Design the running surface of a wheel that carries 31 kN on smooth indoor concrete at 8 m/min. The skate turns on the spot, so the wheel is also dragged sideways at a friction of about 0.7, which means 22 kN of side force.

The steel core is finished: rim diameter 117, 90 wide, with five ring grooves 6 wide and 1.5 deep, 16 apart and centred on the width. It is knurled and can be primed for bonding. The axle must stand 67.5 above the floor. A gear case stands 2 from the wheel's inner face, and a plate 3 from the outer one. Floors must not be scored, and swarf and oil will be about. Our shop moulds plastics but has no hot-casting plant. Make 1,200 a year.

Steel would score the floor and soft rubber would be crushed, so I choose a hard TPU, about 70 Shore D, which the shop can mould straight onto the primed core.

Axle height and rim leave 9 of thickness. I estimate that 31 kN squeezes it by 0.7. The contact is then 2 × √(2 × 67.5 × 0.7) = 19 long and 88 wide, which means 18 MPa mean and about 27 at the middle. That suits slow moves on a level floor, not long parking.

The material fills the core's five grooves. Their flanks help the bond to hold the 22 kN of side force. The tread is as wide as the core, 90, because the neighbours leave only 2 and 3 beside it. Its outer edges have 1 mm bevels.

It is moulded with stock and turned to 135 from the core's bore, so all wheels share the load evenly. The surface stays cylindrical, since a crown would raise the pressure at the middle.

The part in build123d (millimetres):

```python
"""Tread."""

from build123d import *

WHEEL_D = 135
WHEEL_W = 90
TREAD_T = 9
TREAD_EDGE = 1
ANCHORS, ANCHOR_PITCH, ANCHOR_W, ANCHOR_DEPTH = 5, 16, 6, 1.5  # ring grooves that lock the tread on its core
ANCHOR_Z = [WHEEL_W / 2 + (k - (ANCHORS - 1) / 2) * ANCHOR_PITCH for k in range(ANCHORS)]


def turned(points):
    """Revolves a half section, given as (radius, z), about the z axis."""
    with BuildSketch(Plane.XZ) as section:
        Polygon(*points, align=None)
    return revolve(section.sketch, axis=Axis.Z)


def rim_section():
    """The grooved face between core and tread, as (radius, z) from the gear side outward."""
    rim, floor = WHEEL_D / 2 - TREAD_T, WHEEL_D / 2 - TREAD_T - ANCHOR_DEPTH
    grooves = [p for z in ANCHOR_Z for p in ((rim, z - ANCHOR_W / 2), (floor, z - ANCHOR_W / 2), (floor, z + ANCHOR_W / 2), (rim, z + ANCHOR_W / 2))]
    return [(rim, 0), *grooves, (rim, WHEEL_W)]


outer = WHEEL_D / 2
with BuildPart() as tread:
    turned([*rim_section()[::-1], (outer - TREAD_EDGE, 0), (outer, TREAD_EDGE), (outer, WHEEL_W - TREAD_EDGE), (outer - TREAD_EDGE, WHEEL_W)])

result = tread.part
```
